Eight coils on a stepper stator must be kept off the iron at its front end and half way through its slots, where a second insulator comes in from the rear. Taking the front face of the 22 mm stack and the motor axis as datums, the poles are 6.8 mm wide and 45° apart, and the slots reach from 20.4 to 25.3 mm off the axis with 2 mm mouths; each coil is needle-wound with 45 turns of 0.47 mm wire in six rows of seven or eight layers, and the wire of each of two phases runs on from every second pole to the next without touching the other phase. The front cap leaves 6.7 mm of height and an eight-sided room about 26 mm from the axis to its flats, the winding may reach 130 °C, and 10,000 are needed a year.

This is one thin, many-walled piece that has to stay stiff beside a hot winding, so I mould it in glass-filled PBT with walls of 0.95 mm.

Eight liners reach 10.9 mm into the slots, 0.1 short of the middle, so that they cannot meet the other insulator's before both are seated. They have 0.08 mm of play, half a degree of draft and a chamfered lead-in. Their mouths are 3 mm wide, to keep clear of the needle.

On the face, a cheek at each pole and an outer wall stand 2.84 mm apart, which takes six rows of wire at 2.82. Both are 5 mm high. Over the 0.8 mm pole cover, eight layers reach 0.8 + 8 × 0.47 = 4.6 mm, so the coil stays between them.

The links run round the outside of the wall. Each leaves through a 7 mm slot behind its pole. The slot floors are at 1.2 mm for one phase and 2.0 for the other, which leaves 0.33 mm between the wires.

The part in build123d (millimetres):

```python
"""Front insulator. The links between the coils lie taut round the outside of its wall, from the floor of one slot to the next."""

import math
from build123d import *

DRAFT_IN = 3
SHEET = 0.5
STATOR_SHEETS = 44
STACK = STATOR_SHEETS * SHEET  # +0.4 / -0.1, gauged under pressure; thin or thick strip takes a sheet more or less
POLES = 8
POLE_W, SHOE_BACK, YOKE = 6.8, 20.4, 25.3
SLOT_R = 0.3
LINER, LINER_PLAY, LINER_DRAFT = 0.95, 0.08, 0.5  # the play is 0.17 at the liners' tips; PBT doesn't swell
LINER_L = STACK / 2 - 0.1
LINER_MOUTH, LINER_LEAD, LINER_R = 3, 0.2, 1.2
COVER_T, COVER_R = 0.8, 0.5
WALL_OUT = YOKE - LINER_PLAY
WALL_IN = WALL_OUT - LINER
WALL_H, CHEEK_W, CHEEK_CUT = 5, 13.6, 2
WIRE_SLOT = 7  # lets the wire out behind a pole, to run round the outside of the wall
LINK_H = {"A": 1.2, "B": 2}  # floors of those slots, which keep the two phases apart
BOTTOM = (Align.CENTER, Align.CENTER, Align.MIN)


def tan(degrees):
    return math.tan(math.radians(degrees))


def turned(point, degrees):
    """A point of the plane, turned about the axis."""
    c, s = math.cos(math.radians(degrees)), math.sin(math.radians(degrees))
    return (point[0] * c - point[1] * s, point[0] * s + point[1] * c)


def outline(points, z=0):
    """A polygon of (x, y) or (x, y, corner radius), at a height."""
    with BuildSketch(Plane.XY.offset(z)) as shape:
        with BuildLine():
            Polyline(*[p[:2] for p in points], close=True)
        make_face()
        for x, y, r in (p for p in points if len(p) == 3):
            fillet(shape.vertices().sort_by_distance((x, y, 0))[0], r)
    return shape.sketch


def octagon(flat, slant, *radius):
    """Corners of an octagon, by the distances of its square and its slanting sides."""
    near = slant * math.sqrt(2) - flat
    return [(*turned(p, 90 * k), *radius) for k in range(4) for p in ((flat, near), (near, flat))]


def slot_corners(inset, mouth, reach=None):
    """The winding slot between the poles at 0 and 45 degrees, drawn in by inset; reach carries its mouth on into the bore."""
    half = 180 / POLES
    shoe, side, yoke = SHOE_BACK + inset, POLE_W / 2 + inset, YOKE - inset
    lip = (shoe, shoe * tan(half) - mouth / 2 / math.cos(math.radians(half)))
    one = [lip, (shoe, side), (yoke, side)]
    if reach:
        one.insert(0, turned((reach, -mouth / 2), half))
    other = [turned((x, -y), 2 * half) for x, y in reversed(one)]
    return [*one, (yoke, yoke * tan(half)), *other]


def insulator():
    """z = 0 lies on the stator's face; the liners reach half way through its slots."""
    cheek = SHOE_BACK + LINER_PLAY
    with BuildPart() as pole:
        with BuildSketch():
            with Locations((cheek + LINER / 2, 0)):
                Rectangle(LINER, CHEEK_W)
        extrude(amount=WALL_H, taper=LINER_DRAFT)
        chamfer(pole.edges().group_by(Axis.Z)[-1].filter_by(Axis.X), CHEEK_CUT)
        with BuildPart() as cover:
            with Locations(((cheek + WALL_OUT) / 2, 0)):
                Box(WALL_OUT - cheek - LINER, POLE_W + 2 * (LINER_PLAY + LINER), COVER_T, align=BOTTOM)
            fillet(cover.edges().group_by(Axis.Z)[-1].filter_by(Axis.X), COVER_R)
    with BuildPart() as liner:
        back = slot_corners(LINER_PLAY, LINER_MOUTH)
        radii = [SLOT_R + 0.1] * 2
        skin = [back[0], *[(*p, r) for p, r in zip(back[1:-1], [*radii, LINER_R, *radii])], back[-1]]
        extrude(outline([*skin, *slot_corners(LINER_PLAY + LINER, LINER_MOUTH)[::-1]]), amount=LINER_L, dir=(0, 0, -1), taper=LINER_DRAFT)
        # Lead-in on the sides that meet the iron
        iron = Wire.make_polygon([(*p, -LINER_L) for p in back], close=False)
        chamfer([e for e in liner.edges().group_by(Axis.Z)[0] if iron.distance_to(e.center()) < LINER / 3], LINER_LEAD)
    with BuildPart() as part:
        extrude(outline(octagon(WALL_OUT, WALL_OUT, LINER_R)), amount=WALL_H, dir=(0, 0, 1), taper=LINER_DRAFT)
        extrude(outline(octagon(WALL_IN, WALL_IN)), amount=WALL_H, dir=(0, 0, 1), taper=-LINER_DRAFT, mode=Mode.SUBTRACT)
        with PolarLocations(0, POLES):
            add(pole.part)
            add(liner.part)
    return part.part


def wall_slot(floor, wide=WIRE_SLOT):
    """An open slot in the wall behind the pole on +x."""
    with BuildPart() as slot:
        with BuildSketch(Plane.XY.offset(floor)):
            with Locations((WALL_OUT, 0)):
                Rectangle(4 * LINER, wide)
        extrude(amount=WALL_H, taper=-DRAFT_IN)
    return slot.part


with BuildPart() as part:
    add(insulator())
    for phase, first in (("A", 0), ("B", 360 / POLES)):
        with PolarLocations(0, 4, first):
            add(wall_slot(LINK_H[phase]), mode=Mode.SUBTRACT)

result = part.part
```
